Along each lower side edge of an underwater robot's hull, a seat is needed between the hull and the frame parts bolted up against its floor. The aluminium hull is 320 mm long, with a flat floor and upright sides. Screws enter the floor 20 mm in from the side: M4 at 150 mm each way from mid-length, through 20 mm square leg blocks, and M5 at 43.5 mm forward, through a beam 15 mm wide. The seat should spread their clamping and line up against the hull's side. It works in fresh water, and two are fitted a year, one to port and one to starboard.

An L section does both jobs: the flat leg lies under the floor and the upright leg bears on the hull's side, which sets the holes at the right distance. Stock aluminium angle, 30 x 15 x 2 mm, only has to be sawn to the hull's 320 mm, drilled and anodised.

The 30 mm leg reaches 8 mm past the screw line, so there is metal on both sides of every screw. The holes lie 22 mm from the angle's outer face, which is the 20 mm asked for plus the 2 mm leg.

There are 4.5 mm holes at ±150 mm and 5.5 mm holes at ±43.5 mm. The beam needs only the forward one, but with both drilled, the same rail turned end for end fits the other side. One hole in each rail stays empty.

The model, in build123d:

```python
"""Rail."""

from build123d import *

CLEAR = {2.5: 2.9, 3: 3.4, 4: 4.5, 5: 5.5}
HULL_L = 320
HULL_W = 270
CAP_AF = 62
MOUNT_BAR_T = 5
BAR_FACE = CAP_AF / 2 + MOUNT_BAR_T
LEG_Y = 115
RAIL_W, RAIL_H, RAIL_T, RAIL_SCREW_X = 30, 15, 2, 150
BEAM_W = 15
BEAM_X = BAR_FACE + BEAM_W / 2
RAIL_HOLE_Y = HULL_W / 2 + RAIL_T - LEG_Y
RAIL_BORES = [(e * x, d) for e in (-1, 1) for x, d in ((RAIL_SCREW_X, CLEAR[4]), (BEAM_X, CLEAR[5]))]

with BuildPart() as rail:
    with BuildSketch(Plane.YZ):
        Polygon((0, 0), (RAIL_W, 0), (RAIL_W, RAIL_T), (RAIL_T, RAIL_T), (RAIL_T, RAIL_H), (0, RAIL_H), align=None)
    extrude(amount=HULL_L / 2, both=True)
    for x, d in RAIL_BORES:
        with Locations((x, RAIL_HOLE_Y, 0)):
            Hole(d / 2)

result = rail.part
```
